Please design the dark panel that closes the large opening in the tug's front shell. Trolley handles will hit it, and it is the first thing a customer sees.

The shell is flat there. Its opening is about 281 mm high, 291 mm wide at the foot and 335 mm at the head. A trim frame 4.8 mm thick lies on the shell round the same centre. The frame's inner edge is 324 mm high, 331 mm wide at the foot and 382 mm at the head, with corner radii of 36 mm below and 34 mm above. The panel sits inside that frame, on the shell's face, and carries nothing. Indoor use, 150 a year.

It has to survive knocks and look clean, so it is black polycarbonate, vacuum formed with a 2 mm wall. A flat sheet over an opening of this size would drum and flex. The panel is a cushion 14 mm high instead, but its raised sides stiffen only the border. The top is still a flat 2 mm sheet, about 263 mm high and 275 to 316 mm wide, so it will drum, and a push of 50 N at its middle moves it by 4 mm or more. It springs back and carries nothing, so the flexing does no harm. Against the drumming, a damping pad about 150 mm square must be stuck behind the middle, with an adhesive that is safe on polycarbonate.

The sides lean 58° from the upright and run into the top through a 22 mm radius. That draws easily and gives a trolley handle no edge to catch.

The outline follows the trim frame with 2 mm of gap all round, which hides small errors in placing. The foot is trimmed level. Because the wall is slanted, the cut leaves a land about 3.8 mm wide for glue, and it lies at least 15 mm outside the shell's opening, on sound material.

CAD program (CadQuery, mm):

```python
"""Face panel."""

import math
import cadquery as cq

BEZEL_Z, BEZEL_HALF, BEZEL_R = (334, 702), (186, 215), (58, 56)  # at the bottom, at the top
BEZEL_W = 22
FACE_H, FACE_FLANGE, FACE_SLOPE, FACE_EDGE_R, FACE_T = 14, 2, 58, 22, 2


def tan(degrees):
    return math.tan(math.radians(degrees))


def cos(degrees):
    return math.cos(math.radians(degrees))


def mirrored(half):
    """A whole outline from its +x half."""
    return [*half, *[(-x, y) for x, y in half[::-1] if x]]


def bezel_outline(inset):
    """The black face seen from the front: wider at the top."""
    (low, high), (narrow, wide) = BEZEL_Z, BEZEL_HALF
    points = mirrored([(narrow, low), (wide, high)])
    outline = (
        cq.Sketch()
        .polygon([*points, points[0]])
        .vertices("<Y")
        .fillet(BEZEL_R[0])
        .reset()
        .vertices(">Y")
        .fillet(BEZEL_R[1])
        .reset()
    )
    return outline.wires().val().offset2D(-inset)[0]


def face_outline(inset):
    """The same outline, with the middle of its height on y = 0."""
    return bezel_outline(inset).moved(cq.Location((0, -sum(BEZEL_Z) / 2, 0)))


def face_body(inset, below=0):
    """The glossy cushion of the face, standing on z = 0."""
    base = face_outline(BEZEL_W + FACE_FLANGE + inset / cos(FACE_SLOPE) - below * tan(FACE_SLOPE))
    return (
        cq.Workplane("XY")
        .add(base.moved(cq.Location((0, 0, -below))))
        .toPending()
        .extrude(FACE_H - inset + below, taper=FACE_SLOPE)
        .faces(">Z")
        .edges()
        .fillet(FACE_EDGE_R - inset)
    )


result = face_body(0).cut(face_body(FACE_T, 2))
```
